This pinion drives the output gear of a small servo, so it carries the highest load of any pinion in it: 0.13 N m at stall, in both directions.

Measured up from its lower end:
- Bronze wheel that drives it: 1.4 mm thick, pressed on at the bottom.
- Output gear: 35 teeth, module 0.3, 25° pressure angle, profile shift -0.3, 10.96 mm outside, axis 6.45 mm away, from 1.75 to 5.45 mm. Ratio 4.375:1.
- Ball bearing on the output's axis: 10 mm outside diameter, lower face at 5.55 mm. The pinion must never touch it.
- Fixed pin, 1.002 to 1.008 mm, on which it spins in grease at up to 360 rpm.
- End faces of the housing at -0.1 and 5.65 mm.

Quantity: 100,000 a year.

Eight teeth follow from the ratio, with a shift of 0.3 against undercut. The tooth force is 0.13 / 0.0012 = 108 N, and each tooth meets the output gear over four times as often as the gear's own teeth do. That calls for steel: 42CrMo4 bar, bought at about 30 HRC, is reamed and hobbed without later heat treatment. Between the 1.02 mm bore and the tooth roots 0.4 mm of metal remains, with about 120 MPa of shear.

The teeth run the full 5.55 mm. At the bottom they are turned down to 2.7 mm over 1.4 mm, as a spline for the wheel.

The top needs care. The tips reach 6.45 - 1.56 = 4.89 mm from the output's axis, which is under the bearing's 5 mm radius. A 0.3 mm chamfer keeps about 0.1 mm clear when the gear floats up. It costs a little contact: 3.5 of the output gear's 3.7 mm meets full teeth.

The part in CadQuery (millimetres):

```python
"""Third pinion."""

from math import acos, cos, degrees, radians, sin, tan
import cadquery as cq

lead_in, entry = 0.1, 0.3  # chamfers: where the wall is thin, and where a part must find its way
module, pressure_angle = 0.3, 25
pinion_teeth, pinion_shift, pinion_od, backlash = 8, 0.3, 3.12, 0.01
pin_d = 1
pin_play = 0.02
pinion_l = 5.55
pinion_edge = entry  # chamfer of the free end; the third pinion's tips pass under the bearing's outer ring
seat_d = 2.7
tooth_over = 0.02
seat_l = 1.4


def polar(r, angle):
    return r * cos(radians(angle)), r * sin(radians(angle))


def tooth_points(teeth, x, outside_d, thinning):
    """Radius and half angle of a tooth at its root, and at the start, middle and tip of its involute; x is the profile shift."""
    alpha, pitch_r = radians(pressure_angle), module * teeth / 2
    base_r, root_r = pitch_r * cos(alpha), pitch_r - (1.25 - x) * module
    at_base = degrees((module * (radians(90) + 2 * x * tan(alpha)) - thinning) / (2 * pitch_r) + tan(alpha) - alpha)
    start_r = max(base_r, root_r)
    radii = [start_r, 0.6 * start_r + 0.2 * outside_d, outside_d / 2]
    flank = [(r, at_base - degrees(tan(acos(base_r / r)) - acos(base_r / r))) for r in radii]
    return (root_r, flank[0][1]), flank


def gear_plan(teeth, x, outside_d, thinning):
    """An involute gear's outline, with a tooth on +X."""
    (root_r, root_half), flank = tooth_points(teeth, x, outside_d, thinning)
    (start_r, start_half), (mid_r, mid_half), (tip_r, tip_half) = flank
    pitch = 360 / teeth
    plan = cq.Workplane("XY").moveTo(*polar(root_r, -root_half))
    for middle in (k * pitch for k in range(teeth)):
        if start_r > root_r:
            plan = plan.lineTo(*polar(start_r, middle - start_half))
        plan = (
            plan.threePointArc(polar(mid_r, middle - mid_half), polar(tip_r, middle - tip_half))
            .threePointArc(polar(tip_r, middle), polar(tip_r, middle + tip_half))
            .threePointArc(polar(mid_r, middle + mid_half), polar(start_r, middle + start_half))
        )
        if start_r > root_r:
            plan = plan.lineTo(*polar(root_r, middle + root_half))
        plan = plan.threePointArc(polar(root_r, middle + pitch / 2), polar(root_r, middle + pitch - root_half))
    return plan.close()


def pinion_profile():
    """Outside of a pinion's blank, from the end of the wheel's seat to the free end."""
    seat_r, outside_r, length, edge = seat_d / 2, pinion_od / 2, pinion_l, pinion_edge
    return [(seat_r - lead_in, 0), (seat_r, lead_in), (seat_r, seat_l), (outside_r, seat_l), (outside_r, length - edge), (outside_r - edge, length)]


length = pinion_l
blank = (
    cq.Workplane("XZ")
    .polyline([(0, 0), *pinion_profile(), (0, length)])
    .close()
    .revolve(360, (0, 0), (0, 1))
)
part = gear_plan(pinion_teeth, pinion_shift, pinion_od + tooth_over, backlash).extrude(length).intersect(blank)
for end in (">Z", "<Z"):
    part = part.faces(end).workplane(origin=(0, 0, 0)).cskHole(pin_d + pin_play, pin_d + 2 * lead_in, 90)

result = part
```
